Four short connectors join each track frame of a crawler to the hull. This is one of them.

- It sits between two upright, parallel steel plates, 12 mm thick and 63 mm apart: the hull's side and the track frame's inner plate.
- Both plates are present from 200 to 335 mm above ground. Connectors stand 360 mm apart along the vehicle.
- Load on each, with the arm stretched out to one side and over bumps: 16 kN upward, acting 185 mm out from the hull's face.
- Driving adds 4.5 kN fore and aft at the same distance.
- Mud and water lie round it, and nobody can repaint it inside.
- Yearly need: 800.

At the hull's face, 16 kN at 185 mm makes 3.0 kN m, and the drive adds 0.83 kN m about the upright axis. A rectangular hollow section of 200 × 100 × 8 mm, lying flat, has section moduli of 144,000 and 215,000 mm³. That gives 21 and 4 MPa, low enough for a welded joint that is loaded at every bump.

The 100 mm height fits the 135 mm that both plates share and leaves room for the welds above and below. The long side lies along the vehicle, where it spreads the load over more of each plate.

The two plates close the tube's ends, so mud and water stay out of the bore. S355 section is sawn square to 63 mm; at 800 a year one saw stop sets them all. Nothing is drilled, and the stub is painted with the weldment.

The part in CadQuery (millimetres):

```python
"""Track stub."""

import cadquery as cq

HULL_Y = 540
HULL_T = 12
GAUGE = 1450
BEAM_W = 220
BEAM_IN = (GAUGE - BEAM_W) / 2
STUB = (200, 100, 8)
STUB_L = BEAM_IN - HULL_T - HULL_Y


def box_tube(size, length):
    """Hollow section (width, height, wall) along x, about its middle."""
    width, height, wall = size
    outer = cq.Workplane("XY").box(length, width, height).edges("|X").fillet(2 * wall)
    bore = (
        cq.Workplane("XY")
        .box(length, width - 2 * wall, height - 2 * wall)
        .edges("|X")
        .fillet(wall)
    )
    return outer.cut(bore)


size = STUB
length = STUB_L

result = box_tube(size, length)
```
